- Keeps a helicopter's body plate 20 mm above its landing-gear plate, at the rear.
- Both plates are 3 mm laminate with a 3.2 mm hole on the spacer's axis.
- The part is fixed to the upper plate first. A fuel tank then covers that spot, 2.6 mm above the plate.
- The landing gear must come off later from below, with the tank in place.
- Load on each: 80 N pressing in a 3 g landing, 25 N pulling in flight with a full payload.
- 120 a year.

A through bolt would be simplest, but once the tank is in, nobody can reach its upper end. So the two plates are fastened separately: the spacer is tapped M3 at both ends, and each plate gets its own short button screw. The upper head is 1.7 mm high and fits under the tank.

A plain round spacer would have nothing to hold it by. When the lower screw is undone, it could turn with it and come off the upper screw, which nobody can reach to tighten again until the tank is out. So the spacer has two flats milled at mid-length, 7 mm across and 6 mm long. An open-ended spanner, put in from the side between the plates, holds it there while the lower screw is turned. The flats leave at least 2 mm of wall round the holes, and the end faces keep their 9 mm.

An M3 × 8 screw goes 5 mm into the spacer. The threads are 6.5 mm deep and the drill runs to 8 mm, which leaves 4 mm solid in the middle, so the screws cannot meet.

The diameter of 9 mm spreads the load on the laminate: 80 N over about 55 mm² is 1.5 MPa. Aluminium bar, turned, milled, parted and tapped, holds the 20 mm length and keeps the weight down.

The model, in CadQuery:

```python
"""Rear spacer."""

import cadquery as cq

PITCH = {2: 0.4, 2.5: 0.45, 3: 0.5, 4: 0.7, 5: 0.8, 6: 1, 8: 1.25}
SPACER_D = 9
SPACER_L = 20
FLATS, FLATS_L = 7, 6  # for a spanner: across, and along the spacer


def tapped(body, face, m, depth):
    """Blind threads, drilled three pitches deeper."""
    body = body.faces(face).workplane().hole(m, depth)
    return body.faces(face).workplane().hole(round((m - PITCH[m]) * 20) / 20, depth + 3 * PITCH[m])


spacer = cq.Workplane("XY").circle(SPACER_D / 2).extrude(SPACER_L)
spacer = tapped(spacer, ">Z", 3, 6.5)
spacer = tapped(spacer, "<Z", 3, 6.5)
flats = (
    cq.Workplane("XY", origin=(0, 0, SPACER_L / 2))
    .pushPoints([(0, way * (FLATS + SPACER_D) / 2) for way in (1, -1)])
    .box(SPACER_D + 1, SPACER_D, FLATS_L)
)
spacer = spacer.cut(flats)

result = spacer
```
